Once the balls of a slewing ring are in, their loading hole must be shut against grease and water, yet open again for service. Measured from the ring's axis, the hole starts at the bore at 132.5 mm radius, is 25 mm wide to 149.5 mm, tapers to 23 mm at 153.5 mm and opens into the ball groove; 22.225 mm balls pass with their centres at 171.25 mm, and the groove on both sides is relieved by 0.3 mm so that they run unloaded. An 8 mm pin, parallel to the ring's axis at 144 mm radius, crosses hole and plug; 1,000 plugs are needed a year.

The plug must never press on the balls, so the hole's taper stops it at a fixed depth and the pin keeps it from backing out. Its end carries the ball groove, cut 0.3 mm deeper than the ball to match the relief beside it.

I turn it from 42CrMo4, the groove is milled, and the pin hole is reamed together with the ring so that the two line up. Play in the hole is 0.03 mm on diameter.

The O-ring, of 2 mm cord, sits on the 23 mm end in a groove 1.6 mm deep, which squeezes it by a fifth. On the way in it stands about 23.8 mm across, so it slides through the 25 mm part without touching the edges of the pin hole. An M6 thread in the inner face takes a puller.

The model, in CadQuery:

```python
"""Loading plug. z runs outward from its inner face, which lies 133 mm from the ring's axis, 0.5 mm deep in the hole. Its groove is relieved, so that no ball loads it."""

import math
import cadquery as cq

PITCH = {5: 0.8, 6: 1, 10: 1.5, 12: 1.75, 16: 2}  # ISO metric coarse threads
DRILL_POINT = 140
CHAMFER = 1
RACE_R = 171.25
BALL_D = 22.225
PLUG_HOLE, PLUG_HEAD, PLUG_PLAY, PLUG_RELIEF = 23, 25, 0.03, 0.3
PLUG_FROM, PLUG_HEAD_L, PLUG_LEAD_IN, PLUG_L = 133, 16.5, 4, 35
PULLER_TAP = (6, 11, 12.5)  # it opens into the pin hole
PIN_R = 144
PIN_D = 8
PLUG_RING = (19, 2)
GROOVE_DEPTH, GROOVE_WIDTH = 0.8, 1.35  # in cords
PLUG_RING_Z = 23


def tapped_hole(thread, depth, drilled):
    """What drill and tap take away, down from z = 0."""
    core = (thread - PITCH[thread]) / 2
    point = core / math.tan(math.radians(DRILL_POINT / 2))
    return (
        cq.Workplane("XZ")
        .polyline([(0, 0), (0, -drilled - point), (core, -drilled), (core, -depth), (thread / 2, -depth), (thread / 2, 0)])
        .close()
        .revolve(360, (0, 0), (0, 1))
    )


def o_ring_groove(bore, cord, z):
    """Section of the groove in a spigot that seals in this bore."""
    return (
        cq.Workplane("XZ")
        .moveTo(bore / 2 - GROOVE_DEPTH * cord + cord / 2, z)
        .rect(cord, GROOVE_WIDTH * cord)
    )


def plug_outline(play, start, end):
    """Head, lead-in and tip of the loading plug or its hole, as (r, z)."""
    head, tip = (PLUG_HEAD - play) / 2, (PLUG_HOLE - play) / 2
    return [(0, start), (head, start), (head, PLUG_HEAD_L), (tip, PLUG_HEAD_L + PLUG_LEAD_IN), (tip, end), (0, end)]


race = cq.Solid.makeTorus(RACE_R, BALL_D / 2 + PLUG_RELIEF, cq.Vector(0, 0, -PLUG_FROM), cq.Vector(0, 1, 0))
pin_hole = (
    cq.Workplane("XZ", origin=(0, 0, PIN_R - PLUG_FROM))
    .circle(PIN_D / 2)
    .extrude(PLUG_HEAD, both=True)
)

plug = (
    cq.Workplane("XZ")
    .polyline(plug_outline(PLUG_PLAY, 0, PLUG_L))
    .close()
    .revolve(360, (0, 0), (0, 1))
    .cut(o_ring_groove(PLUG_HOLE, PLUG_RING[1], PLUG_RING_Z).revolve(360, (0, 0), (0, 1)))
    .faces("<Z or >Z")
    .edges()
    .chamfer(CHAMFER / 2)
    .cut(cq.Workplane(obj=race))
    .cut(pin_hole)
    .cut(tapped_hole(*PULLER_TAP).rotate((0, 0, 0), (1, 0, 0), 180))
)

result = plug
```
